- Covers the hand hole on the outside of a gantry tower, and is the most visible surface on the machine's side.
- Hole: 326 wide and 350 high, corners R20, in an upright 2 mm sheet. Its centre is the datum.
- The sheet reaches 200 to either side and 211 up and down. Toward the machine's rear, its part lower than 63 above the datum runs on to 460. One upper corner is rounded to R22.
- No screws may show, and it must come off for service.
- The tower accelerates at 1 g. People brush against the cover.
- Two per machine, one on each side and facing opposite ways; 800 a year.

A flat cover of this size would drum and look like a lid. I give it the shape of a low pyramid, 20 mm deep, with its peak 70 mm above the middle. The folds stiffen a thin skin.

For 800 a year an injection mould this large is hard to justify, so the cap is vacuum formed in ABS over a raised tool and trimmed at the rim. It is the same left and right of its centre line, so one tool serves both towers. The 8 mm rim has 4 degrees of draft to come off the tool, and its edge is rounded to 6 mm.

At 376 x 400 mm it overlaps the hole by 25 mm all round and stays on the sheet. The wall is 2.7 mm, and the trimmed edge sits on double-sided foam tape, from which it can be prised off. The cap weighs about 0.45 kg, so 1 g pulls with only 4.4 N.

The model, in build123d:

```python
"""Tower cap, drawn lying flat: on the machine Y points up and Z out of the sheet.

The origin lies on the axis of the hole's centre, in the plane of the trimmed edge, which the tape holds 0.8 off the sheet.
"""

import math
from build123d import *

PLATE = 3
FACET_W = 376
FACET_H = 400
FACET_RIM = 8
FACET_PEAK = 20
FACET_WALL = 2.7
CUT = Mode.SUBTRACT


def level(z):
    return Plane.XY.offset(z)


def both(half, middle=0):
    return middle - half, middle + half


def facet_body(inset):
    """A low pyramid on a drafted rim."""
    with BuildPart() as body:
        for z in (0, FACET_RIM - inset):
            draft = z * math.tan(math.radians(4))
            with BuildSketch(level(z)):
                RectangleRounded(FACET_W - 2 * (inset + draft), FACET_H - 2 * (inset + draft), 10 - inset - draft)
        with BuildSketch(level(FACET_PEAK - inset)), Locations((0, 70)):
            RectangleRounded(8, 8, 3)
        loft(ruled=True)
        fillet(body.edges().filter_by_position(Axis.Z, *both(0.01, FACET_RIM - inset)), 2 * PLATE - inset)
    return body.part


with BuildPart() as cap:
    add(facet_body(0))
    add(facet_body(FACET_WALL), mode=CUT)

result = cap.part
```
